This limb joins a robot's shoulder to its elbow; 1,500 are needed a year. From the shoulder axis, x points forward and z up. The shoulder reducer's output, 315 mm across, faces −y at y = −100 and sends eighteen M16 screws through on a 230 mm circle, with 15,000 Nm peak. The elbow reducer's output, 250 mm across, faces −y at y = −185, z = 1,150, with twelve M16 threads on 176 mm and 12,000 Nm. A balance cylinder's eye, 48 mm wide on a 45 mm pin, pulls 36 kN at x = −205, y = −250, z = 0. The limb swings from 50° back to 85° forward. Just beyond, it must meet 70 mm sleeved stops at 244 mm radius, 41° and −152° from x toward z, y = −65 to −110, with 83 kN. A 36 mm hose needs shelter along the limb.

The limb must be stiff in bending and twist, and hide a hose. A closed hollow section does both, and a cored sand casting in ductile iron forms it together with the lug and stop nose.

At mid-length it measures about 283 x 210 mm with 12 mm walls. An ellipse of that size sees 28 MPa at 15,000 Nm, so stiffness governs, not strength.

Each end has a 32 mm deep bore that centres it on its reducer. The shoulder end is tapped for the screws that come through. At the elbow, screws go in from outside through a recess, with their heads in 17 mm deep counterbores.

The balance eye sits in a slot whose bosses are faced 56 mm apart, 4 mm clear each side. The pin bore runs through one cheek into the other, so both carry the pull.

One nose at 142° serves both stops and meets them two to three degrees beyond the travel. The corner lug that carries the zeroing notch ends 185 mm below the shoulder axis. If its two lower edges lay 20 mm lower, it would touch the sleeve at −152° when the limb is 86.8° forward, 0.4° before the nose meets the other stop. So it passes that sleeve with 15 mm to spare when the nose meets its stop, and with over 3 mm even when the nose squeezes its sleeve flat. Seats and holes are machined.

CAD program (FreeCAD, mm):

```python
"""Link arm."""

import math
import FreeCAD as App
import Part
from FreeCAD import Vector

A2_X, A2_Z = 330, 645
LINK = 1150
A2 = Vector(A2_X, 0, A2_Z)
A3 = A2 + Vector(0, 0, LINK)
X, Y, Z = Vector(1, 0, 0), Vector(0, 1, 0), Vector(0, 0, 1)
STOCK = 3  # machining allowance on castings
DRAFT = 2
LEAD = 0.5  # lead-in chamfer
PITCH = {3: 0.5, 4: 0.7, 5: 0.8, 6: 1, 8: 1.25, 10: 1.5, 12: 1.75, 16: 2, 20: 2.5}
CLEAR = {3: 3.4, 4: 4.5, 5: 5.5, 6: 6.6, 8: 9, 10: 11, 12: 13.5, 16: 17.5, 20: 22, 24: 26}
REDUCER = {  # diameter, output bolts (thread, circle, count)
    2: (315, (16, 230, 18)),
    3: (250, (16, 176, 12)),
}


def spot(origin, axis, x=None):
    """A place whose z points along axis."""
    x = x or (Y if abs(axis.x) > 0.99 else X)
    return App.Placement(Vector(origin), App.Rotation(x, axis.cross(x), axis, "ZXY"))


def shift(x, y=0, z=0):
    return App.Placement(Vector(x, y, z), App.Rotation())


def spin(axis, degrees):
    return App.Placement(Vector(), App.Rotation(axis, degrees))


def placed(shape, place):
    return shape.transformed(place.toMatrix())


def polar(r, degrees):
    return r * math.cos(math.radians(degrees)), r * math.sin(math.radians(degrees))


def side(xz, y):
    """The point of the side view xz at depth y."""
    return Vector(xz[0], y, xz[1])


def bolt_circle(place, bolts, z=0):
    """Places on a bolt circle, half a step off the x axis."""
    _, circle, count = bolts
    angles = [(k + 0.5) * 360 / count for k in range(count)] if isinstance(count, int) else count
    return [place * shift(*polar(circle / 2, a), z) for a in angles]


def outline(corners, up=Y):
    """A closed wire through corners (x, y) or (x, y, radius)."""
    points = [X * c[0] + up * c[1] for c in corners]
    runs = []
    for k, corner in enumerate(corners):
        b = points[k]
        if len(corner) > 2:
            radius = corner[2]
            a = (points[k - 1] - b).normalize()
            c = (points[(k + 1) % len(points)] - b).normalize()
            half = a.getAngle(c) / 2
            reach = radius / math.tan(half)
            middle = b + (a + c).normalize() * (radius / math.sin(half) - radius)
            runs.append((b + a * reach, middle, b + c * reach))
        else:
            runs.append((b,))
    edges = []
    for run, after in zip(runs, runs[1:] + runs[:1]):
        if len(run) == 3:
            edges.append(Part.Arc(*run).toShape())
        edges.append(Part.makeLine(run[-1], after[0]))
    return Part.Wire(edges)


def outward(solid):
    """The solid with its faces pointing out."""
    if solid.Volume < 0:
        solid.reverse()
    return solid


def turned(corners, place=App.Placement()):
    """The body that the half section (radius, z) sweeps about the z axis of place."""
    return placed(outward(Part.Face(outline(corners, Z)).revolve(Vector(), Z, 360)), place)


def rod(d, z0, z1, place=App.Placement()):
    return placed(Part.makeCylinder(d / 2, z1 - z0, Vector(0, 0, z0)), place)


def boss(d, height, place, edge=3, draft=DRAFT):
    """A drafted boss whose top, d across, lies at place."""
    return turned([(0, 0), (d / 2, 0, edge), (d / 2 + height * math.tan(math.radians(draft)), -height), (0, -height)], place)


def prism(wire, z0, z1, place=App.Placement()):
    return placed(outward(Part.Face(wire).extrude(Vector(0, 0, z1 - z0))), place * shift(0, 0, z0))


def oblong(w, h, r, x=0, y=0):
    return [(x + i * w / 2, y + j * h / 2, r) for i, j in ((-1, -1), (1, -1), (1, 1), (-1, 1))]


def slot_outline(length, width):
    """A slot with round ends, length overall."""
    x, r = (length - width) / 2, width / 2
    return Part.Wire([
        Part.makeLine(Vector(-x, -r, 0), Vector(x, -r, 0)),
        Part.Arc(Vector(x, -r, 0), Vector(x + r, 0, 0), Vector(x, r, 0)).toShape(),
        Part.makeLine(Vector(x, r, 0), Vector(-x, r, 0)),
        Part.Arc(Vector(-x, r, 0), Vector(-x - r, 0, 0), Vector(-x, -r, 0)).toShape(),
    ])


def loft(wires, ruled=False):
    return Part.makeLoft(wires, True, ruled, False, 8)


def tapered(low, z0, high, z1, place=App.Placement()):
    """A drafted body between two outlines."""
    return loft([placed(outline(c), place * shift(0, 0, z)) for c, z in ((low, z0), (high, z1))], True)


def blind_bore(d, depth, place):
    """A flat-bottomed seat with its lead-in."""
    return turned([(0, -depth), (d / 2, -depth), (d / 2, -LEAD), (d / 2 + LEAD, 0), (0, 0)], place)


def drilled(places, d, depth, kind="drill", above=0):
    tip = 0.3 * d * (kind != "flat")
    return [turned([(0, above), (d / 2, above), (d / 2, -depth), (0, -depth - tip)], p) for p in places]


def tapped(places, m, depth, above=0):
    d, deep = m - PITCH[m], depth + 2 * PITCH[m]
    return [turned([(0, above), (m / 2, above), (m / 2, -depth), (d / 2, -depth), (d / 2, -deep), (0, -deep - 0.3 * d)], p) for p in places]


def tooling(places, depth):
    """Holes for the screws of a milling fixture, sunk below a face that is machined."""
    return [*drilled(places, 8, depth, above=8), *drilled(places, 24, 7, above=8)]


FACETS = [(0, 0), (0.025, 0.6), (0.32, 1), (0.76, 0.97), (0.975, 0.58), (1, 0)]  # half of the link arm's section, as parts of its depth and half width


def faceted(z, y0, y1, x0, x1, blend):
    """An eight-sided outline across Z at z, whose corners are blended over that part of each side."""
    halves = []
    for wide in (x1, x0):
        edges = []
        corners = [Vector(wide * v, -(y0 + (y1 - y0) * u), z) for u, v in FACETS]
        last = corners[0]
        for a, b, c in zip(corners, corners[1:], corners[2:]):
            start, end = b + (a - b) * blend, b + (c - b) * blend
            curve = Part.BezierCurve()
            curve.setPoles([start, b, end])
            edges += [Part.makeLine(last, start), curve.toShape()]
            last = end
        edges.append(Part.makeLine(last, corners[-1]))
        halves.append(edges)
    return Part.Wire(halves[0] + halves[1][::-1])


def even(rows, count):
    """Rows at even steps, on curves that pass through the given ones and never overshoot them."""
    gaps = [math.hypot(b[0] - a[0], max(abs(v - u) for u, v in zip(a[1:5], b[1:5]))) for a, b in zip(rows, rows[1:])]
    rates = [[(v - u) / h for u, v in zip(a, b)] for a, b, h in zip(rows, rows[1:], gaps)]
    slopes = [rates[0], *([2 * p * q / (p + q) if p * q > 0 else 0 for p, q in zip(a, b)] for a, b in zip(rates, rates[1:])), rates[-1]]
    for i in range(count):
        s, k = i * sum(gaps) / (count - 1), 0
        while k < len(gaps) - 1 and s > gaps[k]:
            s, k = s - gaps[k], k + 1
        t, h = s / gaps[k], gaps[k]
        yield [(1 + 2 * t) * (1 - t) ** 2 * a + t * (1 - t) ** 2 * h * p + t * t * (3 - 2 * t) * b + t * t * (t - 1) * h * q for a, b, p, q in zip(rows[k], rows[k + 1], slopes[k], slopes[k + 1])]


def body(rows, count=20):
    """A smooth solid through rows (along, from, to, behind the parting, before it, fullness)."""
    return loft([faceted(*row) for row in even(rows, count)])


GAUGE_GAP = 22
HOLDER_T = 10
HOLDER_GAUGE = spot((HOLDER_T, 25, 0), X)


def notch(gauge):
    return drilled([gauge * shift(0, 0, -GAUGE_GAP)], 6, 0.5, above=2)


def holder_at(corner, back, out):
    return spot(corner, back.cross(out), back)


A2_OUT = spot(A2 - Y * 100, -Y)
CHEEK_R = 204
PIN_D = 45
A2_HOLDER = holder_at(A2 + side(polar(CHEEK_R - 3, -45), -58), Y, side(polar(1, -45), 0))
HEAD_R, DISC_R, DISC_FACE, LINK_WALL = 168, 206, -145, 12
LINK_ROWS = [(-100, 104, 345, -285, 160, 0.2), (0, 102, 368, -294, 184, 0.2), (90, 102, 386, -254, 190, 0.2), (160, 108, 394, -196, 178, 0.2), (240, 132, 396, -162, 168, 0.2), (330, 156, 393, -152, 160, 0.2),
             (620, 162, 372, -143, 140, 0.2), (880, 162, 349, -135, 130, 0.2), (1010, 162, 338, -145, 141, 0.2), (1090, 161, 324, -162, 160, 0.2),
             *[(LINK + z, 160, 306 - z * 0.42, -w, w, 0.2) for w, z in (polar(HEAD_R, a) for a in (0, 14, 28, 42, 56, 70, 83))]]
LINK_ROOM_ROWS = [(-110, 148, 328, -130, 142, 0.3), (0, 148, 355, -135, 170, 0.3), (90, 148, 373, -160, 176, 0.3), (170, 149, 382, -165, 163, 0.3), (250, 154, 383, -137, 148, 0.3),
                  *[(z, y0 + LINK_WALL, y1 - LINK_WALL, x0 + LINK_WALL, x1 - LINK_WALL, 0.3) for z, y0, y1, x0, x1, _ in LINK_ROWS[5:8]], (970, 186, 329, -110, 110, 0.3), (1060, 228, 313, -84, 84, 0.3)]
LEVER, LUG_R = 205, 84  # the counterbalance pulls this far behind A2
BALANCER_Y, LUG_SLOT, LUG_FACE, PIN_END = -250, 56, -320, -200
LUG_BOSS = 58
LUG_RELIEF = 3
LUG_AT = spot((-LEVER, BALANCER_Y, 0), -Y)
KEEPER_AT = spot((-LEVER, LUG_FACE, 0), -Y) * spin(Z, 36)
KEEPER, KEEPER_HOLES = (108, 50), (-39, -13, 13, 39)
NOSE_ANGLE, NOSE_R = 142, 262  # the nose meets a buffer about 2 degrees past each end of A2's range
CORNER_LUG = [(90, -150), (140, -185, 6), (172, -185, 4), (172, -95), (120, -120)]  # carries the notch of A2; its lower edges clear the sleeve at -152 degrees
LINK_EARTH = spot((0, DISC_FACE + 1.2, -72), -Y)
A3_OUT = spot(A3 - Y * 185, -Y)
A3_HOLDER = holder_at((0, -150, -163.5), Y, -Z)  # under the arm's hub
LINK_FOOT, LINK_HEAD = spot((0, A2_OUT.Base.y, 0), Y), spot((0, A3_OUT.Base.y, LINK), Y)
SKIRT = 32  # each end reaches this far over its reducer's output
RECESS_AT, RECESS_R = spot((0, -224, LINK), -Y), 116
COVER_BOLTS, HEAD_CLAMP = (5, 214, (90, 210, 330)), (38, 18)
LINK_PADS = [(spot((0, -356, 890), -Y), 56), (spot((0, -402, 195), -Y), 46)]  # seats for a dress pack: place, height
LINK_BOSSES = [spot((x, y, z), -Y) for z, y, w in ((625, -368, 82), (473, -379, 86)) for x in (-w, w)]
BOSS_BLEND, BLEND_ANGLES = (34, 17), (125, 55, 55, 125)  # each boss runs out in an oval that points at the middle of the four
A3_OUT_SCREWS = bolt_circle(RECESS_AT, REDUCER[3][1], -17)
LINK_TOOLING = [spot(side(polar(142, a), LINK_FOOT.Base.y), Y) for a in (-145, -110, -70, -35)]  # holes for the milling fixture
HEAD_TOOLING = [at * shift(0, z) for at in (LINK_HEAD, RECESS_AT) for z in (-48, 48)]
LINK_FIXTURE = [*tooling(LINK_TOOLING, 50), *tooling(HEAD_TOOLING, 21)]
LINK_HOLES = [
    *tapped(bolt_circle(LINK_FOOT, REDUCER[2][1]), 16, 28),
    *drilled(A3_OUT_SCREWS, CLEAR[16], 24),
    *drilled(bolt_circle(RECESS_AT, REDUCER[3][1]), 26, 17, "flat"),
    *tapped(bolt_circle(RECESS_AT, COVER_BOLTS), 5, 11),
    *tapped([RECESS_AT * shift(*HEAD_CLAMP)], 8, 12),
    *tapped([KEEPER_AT * shift(x) for x in KEEPER_HOLES[::3]], 8, 17),
    *tapped([at * shift(x) for at, _ in LINK_PADS for x in (-16, 16)], 8, 10, above=1),
    *tapped(LINK_BOSSES, 10, 8, above=3),
    *tapped([LINK_EARTH], 6, 13),
    *notch(App.Placement(-A2, App.Rotation()) * A2_HOLDER * HOLDER_GAUGE),
    *notch(App.Placement(A3 - A2, App.Rotation()) * A3_HOLDER * HOLDER_GAUGE),
]


def link_blank():
    """The link arm as it leaves the sand, without its cores."""
    front = spot((0, 0, 0), -Y)
    # the hood's lower edge and the round of the lug
    hood = prism(outline([(-330, 60), (-330, -150), (240, -150), (240, 30), (150, -62, 50), (10, -26, 200), (-150, -22), (-LEVER, 0)]), 0, 450, front)
    hood = hood.cut(rod(2 * LUG_R, -1, 451, front * shift(-LEVER)))
    blank = body(LINK_ROWS, 44).cut(hood)
    rim, back = SKIRT + STOCK, DISC_FACE - LINK_FOOT.Base.y
    parts = [
        turned([(0, rim + 10), (DISC_R, rim), (DISC_R, back + 4, 14), (0, back)], LINK_FOOT * spin(Z, 90)),
        turned([(0, rim + 9), (HEAD_R - 4, rim), (HEAD_R - 4, -12, 10), (0, -20)], LINK_HEAD * spin(Z, 90)),
        prism(outline([(170, -26), (NOSE_R, -22, 10), (NOSE_R, 22, 10), (170, 26)]), 70, 106, front * spin(Z, NOSE_ANGLE)),
        prism(outline(CORNER_LUG), 70, 106, front),
        *[tapered(oblong(150, high + 12, 12), -16, oblong(136, high, 8), 0, at) for at, high in LINK_PADS],
    ]
    for at, angle in zip(LINK_BOSSES, BLEND_ANGLES):
        parts.append(loft([
            placed(Part.Wire(Part.Ellipse(Vector(), a, b).toShape()), at * shift(0, 0, z) * spin(Z, angle))
            for (a, b), z in ((BOSS_BLEND, -16), ((14, 11), 0))
        ]))
    for part in parts:
        blank = blank.fuse(part)
    return blank


def link_core():
    """The cable way from the hood to the teardrop recess, and the slot of the lug."""
    core = body(LINK_ROOM_ROWS, 24)
    sections = []
    for height, r, tip in ((STOCK, RECESS_R + 1, 84), (150, RECESS_R + 14, 118)):
        lean = math.degrees(math.asin((r - 42) / tip))
        (x0, y0), (x1, y1) = polar(r, -lean), polar(42, -lean)
        right, left = Vector(x0, y0, 0), Vector(-x0, y0, 0)
        low_left, low_right = Vector(-x1, y1 - tip, 0), Vector(x1, y1 - tip, 0)
        teardrop = Part.Wire([
            Part.Arc(right, Vector(0, r, 0), left).toShape(),
            Part.makeLine(left, low_left),
            Part.Arc(low_left, Vector(0, -tip - 42, 0), low_right).toShape(),
            Part.makeLine(low_right, right),
        ])
        sections.append(placed(teardrop, RECESS_AT * shift(0, 0, height)))
    core = core.fuse(loft(sections))
    slot = outline([(-120, 150), (-10, 112, 20), (58, 20, 40), (85, -130), (-120, -130)])
    core = core.fuse(prism(outline(oblong(110, 96, 35, -160, 38)), 150, 188, spot((0, 0, 0), -Y)))
    core = core.fuse(prism(slot, -LUG_SLOT / 2 - LUG_RELIEF, LUG_SLOT / 2 + LUG_RELIEF, LUG_AT))
    for turn in (0, 180):
        core = core.cut(boss(LUG_BOSS, STOCK + LUG_RELIEF + 1, LUG_AT * spin(X, turn) * shift(0, 0, STOCK - LUG_SLOT / 2), 2, 5))
    return core


link = link_blank().cut(link_core())
for (d, _), at, r in ((REDUCER[2], LINK_FOOT, DISC_R), (REDUCER[3], LINK_HEAD, HEAD_R)):
    link = link.cut(turned([(0, 0), (d / 2, 0), (d / 2, SKIRT - LEAD), (d / 2 + LEAD, SKIRT), (r + 4, SKIRT), (r + 4, 50), (0, 50)], at))
link = link.cut(rod(2 * RECESS_R, 0, 8, RECESS_AT))
link = link.cut(prism(slot_outline(KEEPER[0] + 4, KEEPER[1] + 4), 0, 70, KEEPER_AT))
link = link.cut(blind_bore(PIN_D, PIN_END - LUG_FACE + 2, KEEPER_AT))
link = link.cut(rod(LUG_BOSS + 4, -LUG_SLOT / 2, LUG_SLOT / 2, LUG_AT))
link = link.cut(LINK_HOLES + LINK_FIXTURE)

result = link.removeSplitter()
Part.show(result)
```
